- Visible collar at each hip and shoulder of a toy dog, and the bearing that the leg swings in. Datum: leg axis; z outward from the dog's middle.
- Leg hub (acetal): journal 17 mm across at z 36.3, widening 0.6° a side inward; its flange, 20 across, ends at z 23.55. The leg's face is at z 36.5.
- Trunk: two halves close round a 32.7 mm opening. Ribs stand behind it at z 25.65. Faces at z 27.9 can hold something 2 mm thick, to radius 18.9 above. Below, only about 0.8 mm of overlap is possible, as it must snap in before the upper half goes on.
- A trunk rib, 1.2 thick, reaches to z 27.1 at the bottom, from radius 13.4 outward.
- Load: 90 N sideways at the paw, 65 mm from the axis; swing at 100°/s, greased.
- 400,000 a year.

A side pull at the paw makes 90 × 65 = 5,850 N mm of tilt, so I want the longest bearing there is room for. An inner tube runs from z 23.7 to 36.3. Over those 12.6 mm the tilt still gives some 460 N at each end, which is hard on plastic and needs a test.

An outer wall 32.4 mm across fills the trunk's opening. A 1.6 mm web joins it to the tube at the visible end, and six ribs stiffen the groove between them. This keeps every wall under 2 mm, where a solid ring would sink.

It is moulded in ABS with the core forming groove and bore. The bore follows the hub's taper with 0.12 mm clearance a side.

Above, a lug 14 mm wide and 2 mm thick goes behind the trunk's face. When the paw is pushed inward, the tilt pulls at it with about 5,850/33 = 180 N, which on 28 mm² is 6 MPa in shear. Below, a ramped catch stands out 0.9 mm. Alone it holds the leg only lightly; once the trunk is closed, its upper half keeps the ring from lifting off. A paw pulled outward tilts the ring the other way, about its upper edge, and loads this catch with 90 × (65 + 16)/33 = 220 N. On 14 × 0.75 = 10.5 mm² of overlap that is 21 MPa, which ABS bears, but the edge is so shallow that this pull needs a test too. A funnelled notch takes the trunk's rib, so the ring cannot turn.

The model, in FreeCAD:

```python
"""Joint ring. The blue ring, shut in the trunk's seam: its inner tube bears the leg hub; lug and catch keep ring and leg in the trunk, and a notch keeps it from turning."""

import math
import FreeCAD as App
import Part
from FreeCAD import Vector

LEG_Y = 44.5  # seam of the legs
GAP = 0.1
LEAD_IN = 0.6
THIGH_IN = 8
RING_R, RING_FROM, RING_TUBE_FROM, RING_TO = 16.2, 25.8, 23.7, LEG_Y - THIGH_IN - 0.2
LUG_R = 18.7
CATCH_R = 17.1
LUG_W = 14
LUG_T = 2
SEAT_RIB_T = 1.2
SEAT_RIB_Z = 13.4
RING_KEY = 1.3
HUB_R = 8.5


def brick(x0, x1, y0, y1, z0, z1, draft=0.0):
    """A rib or pocket of these sizes at z0, that widens toward z1 by its draft."""
    (x0, x1), (y0, y1), grow = sorted((x0, x1)), sorted((y0, y1)), abs(z1 - z0) * math.tan(math.radians(draft))
    if not draft:
        return Part.makeBox(x1 - x0, y1 - y0, abs(z1 - z0), Vector(x0, y0, min(z0, z1)))
    wires = []
    for g, z in ((0, z0), (grow, z1)):
        corners = [(x0 - g, y0 - g), (x1 + g, y0 - g), (x1 + g, y1 + g), (x0 - g, y1 + g)]
        wires.append(Part.makePolygon([Vector(x, y, z) for x, y in corners + corners[:1]]))
    return Part.makeLoft(wires, True, True)


def turned(points):
    """A body of revolution about z from its half section (r, z)."""
    profile = Part.makePolygon([Vector(r, 0, z) for r, z in points + points[:1]])
    return Part.Face(profile).revolve(Vector(0, 0, 0), Vector(0, 0, 1), 360)


def hub_radius(z):
    return HUB_R + (RING_TO - z) * math.tan(math.radians(0.6))


def bore(z):
    return hub_radius(z) + 0.12


web, back = RING_TO - 1.6, RING_FROM + LUG_T
lug = turned([(RING_R - 1, RING_FROM), (LUG_R, RING_FROM), (LUG_R, back - LEAD_IN), (LUG_R - LEAD_IN, back), (RING_R - 1, back)])
catch = turned([(RING_R - 1, RING_FROM), (RING_R + 0.2, RING_FROM), (CATCH_R, back - 0.7), (CATCH_R, back), (RING_R - 1, back)])
lug, catch = [part.common(brick(-LUG_W / 2, LUG_W / 2, 0, y * (LUG_R + 1), 0, RING_TO)) for part, y in ((lug, 1), (catch, -1))]

ring = turned([(bore(RING_TUBE_FROM) + 0.3, RING_TUBE_FROM), (bore(RING_TUBE_FROM) + 1.4, RING_TUBE_FROM), (bore(RING_TUBE_FROM) + 1.55, web), (RING_R - 1.75, web), (RING_R - 1.6, RING_FROM),
               (RING_R + 0.06, RING_FROM), (RING_R - 0.06, RING_TO - 0.5), (RING_R - 0.5, RING_TO), (bore(RING_TO), RING_TO), (bore(RING_TUBE_FROM + 0.3), RING_TUBE_FROM + 0.3)])
ring = ring.makeFillet((RING_TO - web) / 2, [e for e in ring.Edges if abs(e.CenterOfMass.z - web) < GAP])

rib = brick(HUB_R + 1, RING_R - 1, -0.48, 0.48, RING_FROM + 0.5, web + 0.5, 0.6)
ribs = [rib.rotated(Vector(0, 0, 0), Vector(0, 0, 1), 60 * k) for k in range(6)]
ring = ring.multiFuse([lug, catch] + ribs).removeSplitter()

notch = brick(-SEAT_RIB_T / 2 - GAP, SEAT_RIB_T / 2 + GAP, -LUG_R, -SEAT_RIB_Z, RING_FROM + RING_KEY + 0.2, RING_FROM - 1, 18)
result = ring.cut(notch).removeSplitter()
Part.show(result)
```
